Two M5 x 16 screws, 16 mm apart, come from behind through an insulator and the 2.28 mm copper floor of a switch contact, and something in front of that floor must take their threads. The screws stand 6.5 mm proud of the floor, which is flat for 24 mm across the screw line between two upright leaves; the leaves lean together from about 8 mm above it, which leaves a spanner little room. Opening the switch pulls on the contact with up to 80 N, the place is indoors and warm, and with six contacts of this kind in a switch the need is 18,000 a year.

The screws need a thread that cannot turn and that nobody has to hold. One strap with both threads does this: each screw stops the strap from turning about the other. The copper floor could not do the job itself, since 2.28 mm holds under three turns of M5 at 0.8 mm pitch.

The strap is blanked from 3.04 mm DC01, which is soft enough to draw a collar around each hole. The collars add 2 mm, giving 5.04 mm of thread, a full screw diameter, without a thicker plate. A wall half as thick as the sheet around the thread would make them 8.04 mm across, which is more than the sheet can fill: around the 4.65 mm bore for a thread-forming tap each collar would take 68 mm³ of metal, and the bore frees only 52 mm³. The collars are therefore 6.5 mm outside; each takes 32 mm³, which leaves enough for a 2.8 mm pilot hole. The screws, 6.5 mm proud, fill that thread and pass it by about 1.5 mm.

At 14 mm wide with round ends, 30 mm overall, the strap lies on the flat of the floor, clear of the bends at the leaves. It is tumbled to remove burrs and zinc-plated.

CAD program (build123d, mm):

```python
"""Jaw strap."""

from build123d import *

UP = (Align.CENTER, Align.CENTER, Align.MIN)
POST_SCREWS = 16  # two M5 from inside the insulator
STRAP_W = 14
STRAP_T = 3.04
TAP_D, TAP_COLLAR, TAP_COLLAR_D = 5, 2, 6.5  # drawn collars give the thread a full diameter; the metal from the bore fills them
outline = SlotCenterToCenter(POST_SCREWS, STRAP_W, rotation=90)

with BuildPart() as p:
    extrude(outline, amount=STRAP_T)
    with GridLocations(0, POST_SCREWS, 1, 2):
        Cylinder(TAP_COLLAR_D / 2, STRAP_T + TAP_COLLAR, align=UP)
        Hole(TAP_D / 2)

result = p.part
```
